- This wall closes the front of a drill rig's engine bay, just behind the steering hinge, and ties the body's upper edges to its floor.
- Datum: centre line and top of the floor plate, to which it is welded.
- Side covers: inner faces at 1,246 each side, up to 758. The hood then leans in to 1,186 at a height of 1,120.
- An 80 mm square bar runs along each side, filling 1,166 to 1,246 across and 674 to 754 up. It ends at this wall and puts about 2 kN on it.
- Oil hoses pass at 505 each side: a 70 mm bundle at 269 up and a 25 mm hose at 214.
- Cables, water and air pass in a group about 90 wide round the centre line, 644 up.
- Two lugs for a stowed 15 kg bar are welded on at 520 left, 94 up.
- Hoses move as the rig steers, so they need rubber-lined edges.
- 30 a year.

Everything this wall touches lies in one plane, so it is one flat piece of S355, laser-cut, 10 thick, welded to the floor and painted. No folds are needed.

The outline follows the inner faces of covers and hood, which makes it a former for the body's section. A notch at each shoulder takes the square bar. The bar is cold-formed tube that may measure 80.8 and then won't go into a notch of 80 × 80, so the notch is 82 × 82, with the extra 2 at its top and inner edges. The bar rests on the notch's lower edge and is welded round it, so its 2 kN goes straight down the plate to the floor.

Three round openings let the lines through: two at 505 from the centre, 254 up, and one on the centre line, 644 up. Each is cut to 128, which leaves 120 clear inside a rubber grommet 4 thick. One size serves all three groups, so there is a single grommet to stock. The left opening's edge stays 56 above the feet of the lock bar's lugs, which leaves whole plate for their welds.

CAD program (build123d, mm):

```python
"""Hinge cross wall, drawn flat: x runs across from the centre line and y up from the ground, so the top of the floor plate lies at y = 1166."""

import math
from build123d import *

GROMMET_WALL = 4
BODY_HALF = 1250
FLOOR_Z = 1150
FLOOR_T = 16
FLOOR_TOP = FLOOR_Z + FLOOR_T
SKIN_T = 4
WALL_T = 10
SHOULDER, HOOD_TOP, HOOD_HALF, BAR_SIZE = 1920, 2286, 1186, 80  # under the skin
BAR_PLAY = 2  # above and inside the bar, which is cold-formed and may measure 80.8
SKIN_X, EAVES = BODY_HALF - SKIN_T, SHOULDER + SKIN_T
OIL_DUCT = (505, 1420)
SERVICE_DUCT = (0, 1810)
LARGE_DUCT = 120
CUT = Mode.SUBTRACT


def across(axis, start, end):
    """The sketch plane of a feature that runs from start to end along the axis."""
    return {"X": Plane.YZ.offset(start), "Y": Plane.XZ.offset(-end), "Z": Plane.XY.offset(start)}[axis]


def mirrored(half):
    """A whole outline from its right half."""
    return [*half, *[(-p[0], *p[1:]) for p in reversed(half)]]


def wrap(*circles):
    """The outline that runs anticlockwise round corners (u, v) and circles (u, v, r); a negative radius is a hollow."""
    circles = [(Vector(c[0], c[1]), c[2] if len(c) > 2 else 0) for c in circles]
    runs = []
    for (a, ra), (b, rb) in zip(circles, circles[1:] + circles[:1]):
        out = (b - a).normalized().rotate(Axis.Z, -math.degrees(math.acos((ra - rb) / (b - a).length)))
        runs.append((a + out * ra, b + out * rb))
    with BuildSketch() as sketch:
        with BuildLine():
            for (start, end), (following, _) in zip(runs, runs[1:] + runs[:1]):
                Line(start, end)
                if (following - end).length > 1e-6:
                    TangentArc(end, following, tangent=end - start)
        make_face()
    return sketch.sketch


def outline(points, r=0):
    """A polygon whose corners (u, v) are rounded by r, or (u, v, radius) by their own radius."""
    if sum(a[0] * b[1] - a[1] * b[0] for a, b in zip(points, [*points[1:], points[0]])) < 0:
        points = points[::-1]
    circles = []
    for before, corner, after in zip([points[-1], *points], points, [*points[1:], points[0]]):
        here, radius = Vector(*corner[:2]), corner[2] if len(corner) > 2 else r
        a, b = (Vector(*before[:2]) - here).normalized(), (Vector(*after[:2]) - here).normalized()
        centre = here + (a + b) * (radius / a.cross(b).length)
        circles.append((centre.X, centre.Y, math.copysign(radius, b.cross(a).Z)))
    return wrap(*circles)


def slab(sketch, start, end, axis="Z", mode=Mode.ADD, at=((0, 0),)):
    """Extrudes a sketch, or a pattern of it."""
    plane = across(axis, start, end)
    extrude([plane * Pos(*p) * face for p in at for face in sketch.faces()], amount=end - start, dir=plane.z_dir, mode=mode)


def boss(d, start, end, axis="Z", at=((0, 0),), mode=Mode.ADD):
    with BuildSketch() as sketch:
        Circle(d / 2)
    slab(sketch.sketch, start, end, axis, mode, at)


def holes(d, start, end, axis="Z", at=((0, 0),)):
    boss(d, start, end, axis, at, CUT)


def cross_wall(ducts):
    inner, top = SKIN_X - BAR_SIZE - BAR_PLAY, SHOULDER + BAR_PLAY
    notch = [(SKIN_X, SHOULDER - BAR_SIZE), (inner, SHOULDER - BAR_SIZE), (inner, top), (SKIN_X, top)]
    slab(outline(mirrored([(SKIN_X, FLOOR_TOP), *notch, (SKIN_X, EAVES), (HOOD_HALF, HOOD_TOP)])), 0, WALL_T)
    holes(LARGE_DUCT + 2 * GROMMET_WALL, 0, WALL_T, at=ducts)


with BuildPart() as piece:
    cross_wall([SERVICE_DUCT, *mirrored([OIL_DUCT])])

result = piece.part
```
